At the motor end of a linear module, one part closes the housing and holds the ball screw endwise. The housing is 100 mm square, with M6 threads on an 84 mm square. The screw's axis is 19 mm from the centre, toward the slot. Its bearing (12 × 32 × 15.9 mm) has its outer face 25 mm from the housing's end and is held by a 54 mm ring with three M4 screws on a 43 mm circle. A motor housing with a 58 mm bore must centre on the screw's axis, fixed by four M5 screws on a 70 mm circle, at 45° to the housing's sides. Inside, a rubber buffer with an M5 stud stands 3 mm from the centre, away from the slot. The slot's cover strip ends here on two M4 screws, 28 mm apart and 10 mm past the housing's end. Thrust reaches 1,080 N both ways, without end play. Six a year.

End play is the point here, so the bearing must be truly clamped. Its seat is 15.7 mm deep for a 15.9 mm ring. The ring stands 0.2 mm proud, and the retainer bears on it instead of on the block. Behind it a shoulder with a 27 mm bore, about 9 mm thick, takes the thrust toward the housing.

The block is milled from 6061 and anodised, 100 mm square and 22 mm thick. Round the bearing stands a 2.8 mm boss of 57.98 mm diameter. It is cut in the same set-up as the seat, so the motor housing centres on the bearing's own axis. The four M6 heads are sunk 6 mm. The M5 threads for the motor housing are 14 mm deep. The buffer's thread goes into the inner face, where 3.5 mm of metal is left between it and the bearing seat.

CAD program (OpenSCAD, mm):

```openscad
// Drive block.

$fn = 96;
eps = 0.01;

PITCH = [[4, 0.7], [5, 0.8]];
CLEARANCE = 6.6;  // M6
COUNTERBORE = 11;
LEAD_IN = 0.5;
THRUST_OUTSIDE = 32;  // bearing 3201
THRUST_WIDTH = 15.9;
SHOULDER_BORE = 27;
RETAINER_PCD = 43;
SERVO_PCD = 70;
MODULE = 100;
CHAMFER = 1;
PORTS = 84;
DRIVE_BLOCK_T = 25;
BUFFER_U = 3;  // from the module's middle, away from the slot, which lies toward -x
BELL_PILOT = 58;
BELL_PROUD = 3;
RING_PROUD = 0.2;  // the travel screw's bearing stands out of its seat, so that the retainer clamps it
TRAVEL_SCREW_U = -19;
SIDES = [-1, 1];

plate = DRIVE_BLOCK_T - BELL_PROUD;
thick = DRIVE_BLOCK_T - RING_PROUD;

// Four points, a apart one way and b the other.
function grid(a, b) = [for (i = SIDES, j = SIDES) [i * a / 2, j * b / 2]];

function ring(pcd, count, first = 45) =
    [for (k = [0 : count - 1]) pcd / 2 * [cos(first + 360 * k / count), sin(first + 360 * k / count)]];

// Places at the points [x, z] of the plane at y, with z toward -y.
module front(points, y) {
    for (p = points)
        translate([p[0], y, p[1]]) rotate([90, 0, 0]) children();
}

// A hole down from z = 0.
module bore(d, depth, lead = 0) {
    translate([0, 0, -depth]) cylinder(d = d, h = depth + eps);
    if (lead > 0)
        translate([0, 0, -lead])
            cylinder(r1 = d / 2, r2 = d / 2 + lead + eps, h = lead + eps);
}

// Blind thread, with the tap drill three pitches deeper.
module tapped(d, depth) {
    pitch = lookup(d, PITCH);
    bore(d, depth);
    bore(d - pitch, depth + 3 * pitch);
}

// Hole for a cap screw that leaves grip under the head.
module counterbored(thick, grip) {
    bore(CLEARANCE, thick + eps);
    bore(COUNTERBORE, thick - grip);
}

// The seat of a 3201 bearing and its shoulder.
module thrust_seat(thick, ring_proud = 0) {
    bore(SHOULDER_BORE, thick + eps);
    bore(THRUST_OUTSIDE, THRUST_WIDTH - ring_proud, LEAD_IN);
}

// Its inner face is y = 0, and it lies toward -y.
module module_end(t) {
    difference() {
        rotate([90, 0, 0]) linear_extrude(t) hull() {
            square([MODULE, MODULE - 2 * CHAMFER], center = true);
            square([MODULE - 2 * CHAMFER, MODULE], center = true);
        }
        front(grid(PORTS, PORTS), -t) counterbored(t, 16);
        translate([BUFFER_U, 0, 0]) rotate([-90, 0, 0]) tapped(5, 10);
        for (s = SIDES)
            translate([-MODULE / 2, -10, s * 14]) rotate([0, -90, 0]) tapped(4, 9);
    }
}

// The boss round the bearing centres the motor's bell.
module drive_block() {
    screw = [TRAVEL_SCREW_U, 0];
    difference() {
        union() {
            module_end(plate);
            front([screw], -plate + eps)
                cylinder(d = BELL_PILOT - 0.02, h = BELL_PROUD - RING_PROUD + eps, $fn = 192);
        }
        front([screw], -thick) thrust_seat(thick, RING_PROUD);
        front([for (p = ring(RETAINER_PCD, 3, -90)) screw + p], -thick) tapped(4, 8);
        front([for (p = ring(SERVO_PCD, 4)) screw + p], -plate) tapped(5, 14);
    }
}

drive_block();
```
